A self-aligning sleeve bearing must stay pressed into its conical seat without turning, yet still be able to rock. Provide the spring that does it, with about 10 N in all.

Datum is a flat shoulder in the bearing boss, 14.5 mm inside and 16.6 mm outside diameter, against which the spring's edge will be clamped by a ring of 14.4 mm inside diameter. The sleeve is an 8 mm ball cut to 5 mm length; its centre lies 2.15 mm beyond the shoulder, so its near end stands 0.35 mm back through the shoulder's plane. A 5.5 mm thrust washer turns with the shaft against that end and must stay free. Oil is always present; temperatures run from -30 C to a warm motor's. Each motor has two bearings, which makes 200,000 springs a year.

Stamped flat from hard 301 stainless strip, 0.15 mm thick, the spring needs no forming; the ball itself bends it.

A 1.1 mm rim, 16.4 mm across, fits the shoulder. Four fingers run inward to a radius of 3.2 mm, where they meet the ball just outside its flat end and clear the washer by 0.45 mm. The ball's surface there stands 0.25 mm through the shoulder's plane, and that is the preload deflection.

Each finger is 3.9 mm long and tapers from 5.5 to 1.6 mm, which spreads the bending along it. At 2.5 N a finger, the root sees 6 x 2.5 x 3.9 / (5.5 x 0.15²) = 470 MPa, well within hard strip. Four separate fingers let the ball tilt. The corners between them have 0.5 mm radii against cracking.

The model, in FreeCAD:

```python
"""Bearing spring. Drawn flat: the sleeve bends its tapered fingers back by PRELOAD, about 10 N in all."""

from math import sqrt
import FreeCAD as App
import Part
from FreeCAD import Vector

WALL = 2
BACK = 22
ROOF = BACK - WALL
SHEET_T, SHEETS = 0.5, 24
STACK = SHEETS * SHEET_T
FACE = STACK / 2
SPACER_L = 10
WASHER_T = 0.25
WASHERS, END_PLAY = 2, 0.3  # at each end; rotor and shells are gauged before closing, and one washer more or less sets the play
BALL_R = 4
SLEEVE_L = 5
SLEEVE_Z = FACE + SPACER_L + WASHERS * WASHER_T + END_PLAY / 2 + SLEEVE_L / 2
FELT_T = 3
SPRING_Z = ROOF - FELT_T
SPRING_D, SPRING_T, SPRING_RIM, FINGERS, FINGER_ROOT, FINGER_TIP, PRELOAD = 16.4, 0.15, 1.1, 4, 5.5, 1.6, 0.25


reach, root = sqrt(BALL_R**2 - (SLEEVE_Z - SPRING_Z + PRELOAD) ** 2), SPRING_D / 2 - SPRING_RIM

# the finger's root ends in a point inside the rim, so that the two overlap fully
outline = Part.makePolygon([
    Vector(reach, -FINGER_TIP / 2, -SPRING_T),
    Vector(root, -FINGER_ROOT / 2, -SPRING_T),
    Vector(root + SPRING_RIM / 2, 0, -SPRING_T),
    Vector(root, FINGER_ROOT / 2, -SPRING_T),
    Vector(reach, FINGER_TIP / 2, -SPRING_T),
    Vector(reach, -FINGER_TIP / 2, -SPRING_T),
])
finger = Part.Face(outline).extrude(Vector(0, 0, SPRING_T))

bottom = Vector(0, 0, -SPRING_T)
rim = Part.makeCylinder(SPRING_D / 2, SPRING_T, bottom).cut(Part.makeCylinder(root, SPRING_T, bottom))
fingers = [finger.rotated(Vector(0, 0, 0), Vector(0, 0, 1), i * 360 / FINGERS) for i in range(FINGERS)]
spring = rim.multiFuse(fingers).removeSplitter()

# all corners of the inner outline
corners = [
    e for e in spring.Edges
    if e.BoundBox.ZLength > SPRING_T / 2
    and Vector(e.CenterOfMass.x, e.CenterOfMass.y, 0).Length < root + SPRING_RIM / 2
]
spring = spring.makeFillet(0.5, corners)

result = spring
Part.show(result)
```
